- Front half of the housing that holds and protects a small drone's camera, aimed by hand from 20° up to 90° down.
- Datum: tilt axis along x, lens looking along +z, both through the origin.
- Camera: 8 mm square holder up to z 0.2; 7 mm barrel to z 4.7; 5 mm lens, domed to z 6.2. Foam behind pushes it forward.
- Rear half: welded on by ultrasound at z 0, 8.4 mm outside radius; its lip enters 1 mm, 7.1 mm in radius.
- Bearings: 3.2 mm seats, split between two body shells, ending at x ±10.2.
- An O-ring, 3 × 1, sits on each side between this housing and a body rib at x ±8.8, and must be squeezed to hold the aim.
- The body's opening has a radius of 8.8 mm. From 5.4 mm below the tilt axis it narrows to a slot in the chin, 14.6 mm wide with a round rear end, in which the housing's front stands when it looks down. The slot's rear end is the stop at 90° down, the opening's upper edge the stop at 20° up.
- Falls onto the nose must not scratch the lens.
- 100,000 a year.

The housing turns in a round opening, so its outside is a ball of 8.4 mm radius, 0.4 mm clear. Flats at x ±8 leave 0.8 mm for each 1 mm O-ring, and that squeeze gives the friction. The 3 mm trunnions reach x ±10. Each is split along the joint, half of it on this piece, so the ball parts on its equator and needs no slide.

In front, a ring of 7.1 mm radius stands out of the ball. Its inner lip reaches z 6.6, 0.4 mm beyond the lens, so a flat floor touches plastic first. The opening is 5.4 mm across, just wider than the lens.

The chin's slot is 7.3 mm wide to each side of its middle. A ring of 7.3 mm, less its draft, would have only 0.03 mm a side there, less than the scatter of moulded parts, and might bind on the way to 90° down. At 7.1 mm it has 0.2 mm a side, and the tilt runs 2 to 3° past 20° up and 90° down before it meets its stops.

Inside, a sleeve with 0.1 mm of clearance centres the barrel, and a shoulder at z 4.7 stops it against the foam's push. The ball's wall is 1.2 mm, thinning to 1 mm at the ring's foot, and its 7.2 mm inner radius admits the rear half's lip. ABS suits a visible part that is welded to its other half for good. A flat joint face welds poorly, so a pointed ridge stands midway across the wall, 0.3 mm high and 0.6 mm wide, and melts in the weld. It is left out at the trunnions, to keep the melt from the O-rings, and for 7 mm at the bottom, where the rear half is notched for the camera's flat cable and the ridge would meet no wall. About 30 mm of weld remain.

The model, in OpenSCAD:

```openscad
// Camera bezel. The front half of the camera's ball, looking along +z.

$fn = 96;

SIDES = [1, -1];
BALL_R = 8.4;
BEZEL_R = 7.1;  // 0.2 a side in the chin's slot
BEZEL_H = 6.5;
BEZEL_FACE = [[6.9, 6.5], [6, 6.5], [5.6, 5.7], [4.7, 5.7], [4.3, 6.6], [3.4, 6.6], [2.7, 5.6]];  // r, z
BALL_FLAT = 8;
TRUNNION_D = 3;
TRUNNION_X = 10;
BARREL_D = 7;
BARREL_Z = [0.2, 4.7];
RIDGE_W = 0.6;
RIDGE_H = 0.3;  // it melts in the weld
RIDGE_GAP = 7;  // at the rear half's notch for the flat cable

// Flats and half trunnions on one half of the camera's ball.
module trunnions() {
    difference() {
        union() {
            difference() {
                children();
                for (side = SIDES)
                    translate([side * (BALL_FLAT + 2), 0, 0])
                        cube([4, 8, 8], center = true);
            }
            for (side = SIDES)
                translate([side * (BALL_FLAT + TRUNNION_X - 0.4) / 2, 0, 0])
                    rotate([0, 90, 0])
                        cylinder(d = TRUNNION_D, h = TRUNNION_X - BALL_FLAT + 0.4, center = true);
        }
        // room for the other half's trunnions
        for (side = SIDES)
            translate([side * (BALL_FLAT - 0.7 + 2), 0, -2])
                cube([4, 6, 4], center = true);
    }
}

inner = BALL_R - 1.2;
ridge = (inner + BALL_R) / 2;
neck_angle = acos(BEZEL_R / BALL_R);
arc_steps = 12;

module profile() {
    polygon(concat(
        [for (i = [0 : arc_steps])
            let (a = neck_angle * i / arc_steps)
            BALL_R * [cos(a), sin(a)]],
        [[BEZEL_R - 0.04, BEZEL_H - 0.4]],
        BEZEL_FACE,
        [
            [BEZEL_FACE[len(BEZEL_FACE) - 1][0], BARREL_Z[1]],
            [BARREL_D / 2 + 0.1, BARREL_Z[1]],
            [BARREL_D / 2 + 0.15, 1.8],
            [BARREL_D / 2 + 1.1, 1.8],
            [BARREL_D / 2 + 1.2, BARREL_Z[1] - 0.1],
            [6.1, BARREL_Z[1] - 0.1],
            [6.3, 3.4],
            [inner - 0.05, 1.3],
            [inner, 0],
            [ridge - RIDGE_W / 2, 0],
            [ridge, -RIDGE_H],
            [ridge + RIDGE_W / 2, 0]
        ]
    ));
}

difference() {
    trunnions()  // this also clears the ridge beside them
        rotate_extrude()
            profile();
    translate([0, -BALL_R, -RIDGE_H])
        cube([RIDGE_GAP, 8, 2 * RIDGE_H], center = true);
}
```
